- Joins a granulator's steel lid to its hinge, and stops the lid when it is open.
- Datum: the hinge's horizontal axis, with the lid shut. The lid is 8 mm thick; its top lies 7.7 mm below the axis, its edge 30 mm away toward the bowl.
- The bracket's fork is 20.2 mm wide, its floor 12 mm below the axis. From there down, an upright stop face stands 5 mm from the axis on the bowl's side.
- A friction insert holds the lid partway. Its knurled shaft, 8.08 mm in diameter, must sit fast in the arm and passes up to 16 N m.
- The lid opens 100°, past upright, and then has to lean on the stop face.
- The axis must be parallel to the lid's underside, or the gasket closes unevenly.
- Wet cleaning, food powder nearby; 30 a year.

One solid piece can serve as lever, hinge eye and stop. I mill it from 316L, 20 mm wide for the fork, and weld it onto the lid. The eye is reamed to 8 mm only afterwards, measured from the lid's underside, because welding would shift a finished hole. The knurled shaft is then pressed in.

- **Foot:** it runs 26 mm in from the lid's edge, which gives the weld length against the hinge's torque.
- **Depth:** about 15.5 mm over the lid's edge. There 16 N m give 16,000/(20 × 15.5²/6) = 20 MPa.
- **Eye:** 22 mm in diameter, 1 mm clear of the fork's floor.
- **Heel:** it sticks out 17.6 mm behind the axis, its underside tilted so that it stands upright at 100°. It then lies flat on the top 5 mm of the stop face, and the lid rests on steel instead of on the friction insert.

The model, in CadQuery:

```python
"""Hinge arm. The heel's underside stands upright when the lid is open."""

import cadquery as cq
from math import atan2, cos, degrees, hypot, radians, sin

CUTTER_R = 3.3
RIM_Z = 1058
LID_GAP, LID_T = 0.3, 8
LID_Z = RIM_Z + LID_GAP
LID_TOP = LID_Z + LID_T
HINGE_Z = 1074
KNUCKLE_R = 11
ARM_W = 20
LID_OPEN = 100
HEEL_L = 17
HEEL_H = 5
HINGE_PIN_D = 8


def polar(r, angle):
    return r * cos(radians(angle)), r * sin(radians(angle))


def swung(point, angle):
    return polar(hypot(*point), degrees(atan2(point[1], point[0])) + angle)


def near(x, z):
    return cq.selectors.NearestToPointSelector((x, 0, z))


seat = LID_TOP - HINGE_Z
root, toe, tip = (swung(p, LID_OPEN) for p in ((-HEEL_H, 0), (-HEEL_H, -HEEL_L), (2, -HEEL_L)))

arm = (
    cq.Workplane("XZ")
    .polyline([
        (-56, seat), (0, seat), root, toe, tip,
        polar(KNUCKLE_R, 66), (0, KNUCKLE_R), (-22, KNUCKLE_R), (-56, seat + 5),
    ])
    .close()
    .extrude(ARM_W / 2, both=True)
    .edges(near(*tip)).fillet(2)
    .edges(near(-22, KNUCKLE_R)).fillet(8)
)
knuckle = cq.Workplane("XZ").circle(KNUCKLE_R).extrude(ARM_W / 2, both=True)
pin = cq.Workplane("XZ").circle(HINGE_PIN_D / 2).extrude(ARM_W / 2, both=True)

result = (
    arm.union(knuckle)
    .edges(near(seat, seat) + near(KNUCKLE_R, -HEEL_H)).fillet(CUTTER_R)
    .cut(pin)
)
```
